- Double arm that turns a servo's output into push and pull on a car's steering link.
- Datum: the end of the output shaft, z up.
- Shaft: 25-tooth spline, 5.9 mm across, module 0.22, 30° flanks, from z = −4.1 to 0. Its end has a 0.3 chamfer and an M3 thread with a 3.8 mm countersink.
- One shaft tooth lies 62.5° counter-clockwise from the arms' line, seen from above.
- Below: a fixed ring round the shaft reaches z = −3.9, and the case roof z = −3.35.
- The links' pins need 1.5 mm holes, at 16, 19, 22 and 25 mm on both arms.
- Load: 0.93 N·m, so 37 N at the outer pin and 58 N at the inner.
- Pushed on by hand at the factory; the owner adds an M3 screw from above.
- −10 to 55 °C, dust. 20,000 a year.

Moulded PA6-GF30 forms the fine spline socket, the arms and the screw recess in one shot, and it is strong enough. With 37 N at the outer hole, the arm beside the hub sees 766 N·mm on a 2.3 × 11.9 mm section, about 14 MPa.

The arms taper from 12.5 mm at the middle to a 3.9 mm tip radius, following the bending moment. That leaves 2.85 mm of material beyond the last hole. A crown raises the middle by 1.4 mm and makes room for a screw recess 8.5 mm wide at the top.

The hub reaches 2.8 mm down the spline and stays 1.1 mm above the fixed ring. Shared by 25 teeth, the torque presses them at about 18 MPa. The socket is nominally 0.01 mm tight, so that it can be pushed on by hand, and has a tapered mouth.

Its floor seats on the shaft's end, so the owner's screw clamps solid material 1.9 mm thick.

CAD program (FreeCAD, mm):

```python
"""Horn. Arms along x; heights are from the servo's underside, so the shaft's end, the brief's datum, is at z = 28.2."""

import FreeCAD as App
import Part
from FreeCAD import Vector
from math import acos, asin, atan2, cos, degrees, hypot, pi, radians, sin, tan

DRAFT = 0.5
BOSS_EDGE_R = 0.25
LEAD_IN = 0.3


def polar(radius, angle, centre=Vector(0, 0, 0)):
    return centre + Vector(radius * cos(radians(angle)), radius * sin(radians(angle)), 0)


SLIP = 0.02
SPLINE_TEETH, SPLINE_MODULE, SPLINE_ANGLE, SPLINE_D = 25, 0.22, 30, 5.9  # standard 25T servo spline
SPLINE_TOP = 28.2
HORN_SINK = 3.8
HORN_ANGLE, HORN_L, HORN_W, HORN_TIP_R, HORN_WAIST_R = -62.5, 57.2, 12.8, 3.9, 25.0
HORN_Z, HORN_T, HORN_CROWN, CROWN_FOOT, CROWN_FLAT, CROWN_BEVEL = 28.4, 2.3, 1.4, 21.2, 11.2, 37
HORN_HUB_D, HORN_HUB_Z, SOCKET_D, SOCKET_PRESS = 8.8, 25.4, 5.1, 0.01
SOCKET_TOP = 29.0  # the socket's floor seats on the shaft's end, and is relieved to this height over its countersink only
RECESS_D, RECESS_FLOOR_D, RECESS_FLOOR, RECESS_LAND, HORN_HOLE = 8.5, 6.3, 30.1, 0.4, 3.1
LINK_RADII, LINK_D = (16, 19, 22, 25), 1.5


def polygon(points):
    """Face in the XZ plane from (x, z) points."""
    corners = [Vector(x, 0, z) for x, z in points]
    return Part.Face(Part.makePolygon(corners + corners[:1]))


def spline_face(tip, z, rotation):
    """Involute teeth, the first at the rotation angle; tip is their outside diameter."""
    alpha = radians(SPLINE_ANGLE)
    base = SPLINE_MODULE * SPLINE_TEETH * cos(alpha) / 2
    root, top = SPLINE_MODULE * (SPLINE_TEETH - 2.5) / 2, tip / 2
    centre = Vector(0, 0, z)

    def half(radius):
        roll = acos(min(base / radius, 1))
        thickness = pi / 2 - SLIP / SPLINE_MODULE
        return degrees(thickness / SPLINE_TEETH + tan(alpha) - alpha - tan(roll) + roll)

    flank = (root, (root + top) / 2, top)
    pitch = 360 / SPLINE_TEETH
    edges = []
    for k in range(SPLINE_TEETH):
        angle = rotation + k * pitch
        rise = [polar(r, angle - half(r), centre) for r in flank]
        fall = [polar(r, angle + half(r), centre) for r in reversed(flank)]
        following = polar(root, angle + pitch - half(root), centre)
        edges += [
            Part.Arc(*rise).toShape(),
            Part.Arc(rise[-1], polar(top, angle, centre), fall[0]).toShape(),
            Part.Arc(*fall).toShape(),
            Part.LineSegment(fall[-1], following).toShape(),
        ]
    return Part.Face(Part.Wire(edges))


tip = HORN_L / 2 - HORN_TIP_R
slope = atan2(HORN_W / 2, tip) - asin(HORN_TIP_R / hypot(tip, HORN_W / 2))


def plan(z, inset=0):
    """Outline of the horn at height z, moved inwards by inset."""
    turn = degrees(slope)
    waist_y = HORN_W / 2 - HORN_WAIST_R / cos(slope)
    waist_r, tip_r = HORN_WAIST_R - inset, HORN_TIP_R - inset
    arcs = []
    for centre, radius, middle, sweep in (
        (Vector(0, waist_y, z), waist_r, 90, turn),
        (Vector(-tip, 0, z), tip_r, 180, 90 - turn),
        (Vector(0, -waist_y, z), waist_r, 270, turn),
        (Vector(tip, 0, z), tip_r, 0, 90 - turn),
    ):
        arcs.append([polar(radius, middle + side * sweep, centre) for side in (-1, 0, 1)])
    edges = []
    for k, arc in enumerate(arcs):
        edges.append(Part.Arc(*arc).toShape())
        edges.append(Part.LineSegment(arc[2], arcs[(k + 1) % 4][0]).toShape())
    return Part.Wire(edges)


arm_top, top = HORN_Z + HORN_T, HORN_Z + HORN_T + HORN_CROWN

# crown: bevelled at the sides, ramped down to the arms
crown = Part.makeLoft([plan(arm_top), plan(top, HORN_CROWN * tan(radians(CROWN_BEVEL)))], True, True)
ramps = polygon([(-CROWN_FOOT / 2, arm_top), (CROWN_FOOT / 2, arm_top), (CROWN_FLAT / 2, top), (-CROWN_FLAT / 2, top)])
ramps.translate(Vector(0, -HORN_W, 0))
crown = crown.common(ramps.extrude(Vector(0, 2 * HORN_W, 0)))

horn = Part.Face(plan(HORN_Z)).extrude(Vector(0, 0, HORN_T))
horn = horn.fuse(crown).removeSplitter()
horn = horn.makeFillet(BOSS_EDGE_R, [e for e in horn.Edges if e.CenterOfMass.z < HORN_Z + 0.01])
arms = [e for e in horn.Edges if abs(e.CenterOfMass.z - arm_top) < 0.01]
horn = horn.makeFillet(BOSS_EDGE_R, [e for e in arms if abs(e.CenterOfMass.x) > CROWN_FOOT / 2 + 1])

hub_h = HORN_Z - HORN_HUB_Z
hub = Part.makeCone(HORN_HUB_D / 2 - hub_h * tan(radians(2 * DRAFT)), HORN_HUB_D / 2, hub_h, Vector(0, 0, HORN_HUB_Z))
horn = horn.fuse(hub).removeSplitter()

# screw recess, spline socket with its lead-in, link holes
recess = polygon([
    (0, HORN_HUB_Z), (SPLINE_D / 2 + LEAD_IN / 2, HORN_HUB_Z), (SOCKET_D / 2, HORN_HUB_Z + 2 * LEAD_IN), (SOCKET_D / 2, SPLINE_TOP),
    (HORN_SINK / 2, SPLINE_TOP), (HORN_SINK / 2, SOCKET_TOP), (HORN_HOLE / 2, SOCKET_TOP), (HORN_HOLE / 2, RECESS_FLOOR),
    (RECESS_FLOOR_D / 2, RECESS_FLOOR), (RECESS_FLOOR_D / 2, RECESS_FLOOR + RECESS_LAND), (RECESS_D / 2, top), (0, top),
])
horn = horn.cut(recess.revolve(Vector(0, 0, 0), Vector(0, 0, 1), 360))
spline = spline_face(SPLINE_D - SOCKET_PRESS, HORN_HUB_Z, -HORN_ANGLE)
horn = horn.cut(spline.extrude(Vector(0, 0, SPLINE_TOP - HORN_HUB_Z)))
for radius in LINK_RADII:
    for way in (-1, 1):
        horn = horn.cut(Part.makeCylinder(LINK_D / 2, HORN_T, Vector(way * radius, 0, HORN_Z)))

result = horn.removeSplitter()
Part.show(result)
```
